This is the shoulder end of a fast robot arm: it joins a carbon tube to a gearbox's output flange. Datum: shoulder axis z, tube axis x at z = 0.

- Flange face at z = 32: Ø63, bore Ø31.5 x 6, six M6 threads 12 mm deep on Ø50, every 45° from 67.5° to 292.5°, and a Ø6 pin hole at 22.5°. A fixed bracket stands 3 mm behind this face.
- Tube: Ø50 outside, Ø46 inside, from x = 85 outward, glued. Its end has a 3.1 mm notch on the -y side that fixes its angle.
- Torque: 143 N m peak, reversing, carried by friction at the flange.
- For zeroing, the arm is lowered onto a fixed Ø6 pin at x = 42, y = -32, reaching from z = 5 to 35. It must stop with the tube level, under 250 N.
- Low inertia matters. 450 a year.

Friction has to carry 143 N m. Six M6 tightened to 15 kN give 6 x 15 kN x 0.15 x 25 mm = 337 N m. Under each head that is about 340 MPa, more than 6061 bears, so the hub is 7075.

Spigot, hollow and flare are turned about the tube's axis; the flange side is milled. A Ø31.46 pilot, 3 mm high, centres the hub, and a dowel sets its angle. The heads lie in 6.5 mm counterbores.

The tube slides over a spigot Ø45.8 x 40, which leaves a 0.1 mm glue line. A Ø40 hollow and a Ø24 pocket through the pilot take out mass. A Ø3 pin in the tube's notch clocks it, and a Ø3 vent lets air out during bonding.

The sides run straight from the R31.5 hub to the neck. The lower one doubles as the zeroing face: it meets the pin 40 mm along, with the tube level.

CAD program (CadQuery, mm):

```python
"""Arm hub."""

import math
import cadquery as cq

LEAD_IN = 0.5
PRESS = 0.02
PILOT_PLAY = 0.04
CLEAR = {4: 4.5, 5: 5.5, 6: 6.6, 10: 11}
OUTPUT_FACE = 32
OUTPUT_PCD = 50
OUTPUT_BORE = 31.5
OUTPUT_SCREWS, OUTPUT_PIN = [67.5 + 45 * k for k in range(6)], 22.5
TUBE_D = 50
TUBE_WALL = 2
TUBE_START = 85
BOND = 0.1
PIN_D = 3
PIN_LENGTH = 6
PIN_AT = 3.5
SPIGOT_D, SPIGOT_BORE, SPIGOT_LENGTH = TUBE_D - 2 * TUBE_WALL - 2 * BOND, 40, 40
HUB_R, NECK_R, NECK_START, HUB_FLARE, HUB_BAR_R = 31.5, 26.5, 24, 13.5, 45
HUB_HOLLOW_END, HUB_PILOT_H, HUB_POCKET = 45, 3, (24, 27)
HUB_VENT_D, HUB_VENT_AT = 3, 50  # lets the air out in bonding, on the side that faces the bracket
HUB_SEAT, HUB_SEAT_D = 6.5, 10.5  # counterbores


def polar(r, angle):
    return r * math.cos(math.radians(angle)), r * math.sin(math.radians(angle))


def tan(angle):
    return math.tan(math.radians(angle))


def tangent_angle(r, point):
    """Where the line from the point touches a circle about the origin, counter-clockwise of the point."""
    return math.degrees(math.atan2(point[1], point[0]) + math.acos(r / math.hypot(*point)))


def outline(plane, *points):
    return cq.Workplane(plane).polyline(points).close()


def half_section(*points):
    """Radius and height, to be revolved about Z."""
    return outline("XZ", *points)


def reamed(d, depth):
    """The room of a blind dowel hole with its lead-in, from z = 0 down."""
    r, core = d / 2, round(d) / 2 - 0.1
    return half_section(
        (0, 0), (r + LEAD_IN, 0), (r, -LEAD_IN), (r, -depth), (core, -depth), (core, -depth - 1), (0, -depth - 1 - core / tan(70))
    ).revolve(360, *ABOUT_Z)


ABOUT_X = (0, 0, 0), (1, 0, 0)  # in the XY plane
ABOUT_Z = (0, 0, 0), (0, 1, 0)  # in the XZ plane
HUB_FLANK = tangent_angle(HUB_R, (TUBE_START, NECK_R))
HUB_TANGENT = polar(HUB_R, HUB_FLANK)
NECK_ROOT_R = NECK_R + (HUB_TANGENT[1] - NECK_R) * (TUBE_START - NECK_START) / (TUBE_START - HUB_TANGENT[0])
HUB_FLARE_END = TUBE_START - (HUB_BAR_R - NECK_R) / tan(HUB_FLARE)
HUB_PIN = (TUBE_START + PIN_AT, BOND - TUBE_D / 2, 0)  # under the arm


def hub_outline():
    x, y = HUB_TANGENT
    return (
        cq.Workplane("XY")
        .moveTo(x, -y)
        .lineTo(TUBE_START, -NECK_R)
        .lineTo(TUBE_START, NECK_R)
        .lineTo(x, y)
        .threePointArc((-HUB_R, 0), (x, -y))
        .close()
    )


tip, spigot, bore = TUBE_START + SPIGOT_LENGTH, SPIGOT_D / 2, SPIGOT_BORE / 2
pilot, top = (OUTPUT_BORE - PILOT_PLAY) / 2, OUTPUT_FACE + HUB_PILOT_H

flare = outline(
    "XY", (-HUB_R - 1, 0), (-HUB_R - 1, HUB_BAR_R), (HUB_FLARE_END, HUB_BAR_R), (TUBE_START, NECK_R), (TUBE_START, 0)
).revolve(360, *ABOUT_X)
neck = outline(
    "XY", (NECK_START, 0), (NECK_START, -NECK_ROOT_R), (TUBE_START, -NECK_R), (TUBE_START, 0)
).revolve(180, *ABOUT_X)
tube_spigot = outline(
    "XY", (TUBE_START, 0), (TUBE_START, spigot), (tip - 1, spigot), (tip, spigot - 1), (tip, 0)
).revolve(360, *ABOUT_X)
hollow = outline(
    "XY", (HUB_HOLLOW_END, 0), (HUB_HOLLOW_END, bore), (tip, bore), (tip, 0)
).revolve(360, *ABOUT_X)
output_pilot = half_section(
    (0, OUTPUT_FACE), (pilot, OUTPUT_FACE), (pilot, top - LEAD_IN), (pilot - LEAD_IN, top), (0, top)
).revolve(360, *ABOUT_Z)

pocket = cq.Workplane("XY", origin=(0, 0, top)).circle(HUB_POCKET[0] / 2).extrude(-HUB_POCKET[1])
screws = cq.Workplane("XY").pushPoints([polar(OUTPUT_PCD / 2, a) for a in OUTPUT_SCREWS])
screw_holes = screws.circle(CLEAR[6] / 2).extrude(OUTPUT_FACE)
screw_seats = screws.circle(HUB_SEAT_D / 2).extrude(HUB_SEAT)
dowel = reamed(6 - PRESS, 10).translate((*polar(OUTPUT_PCD / 2, OUTPUT_PIN), OUTPUT_FACE))
vent = cq.Workplane("XY").center(HUB_VENT_AT, 0).circle(HUB_VENT_D / 2).extrude(OUTPUT_FACE)
pin = cq.Workplane("XZ", origin=HUB_PIN).circle(PIN_D / 2).extrude(-PIN_LENGTH)

hub = (
    hub_outline()
    .extrude(OUTPUT_FACE)
    .intersect(flare)
    .union(neck)
    .union(tube_spigot)
    .cut(hollow)
    .union(output_pilot)
    .cut(pocket)
    .cut(screw_holes)
    .cut(screw_seats)
    .cut(dowel)
    .cut(vent)
    .cut(pin)
)

result = hub
```
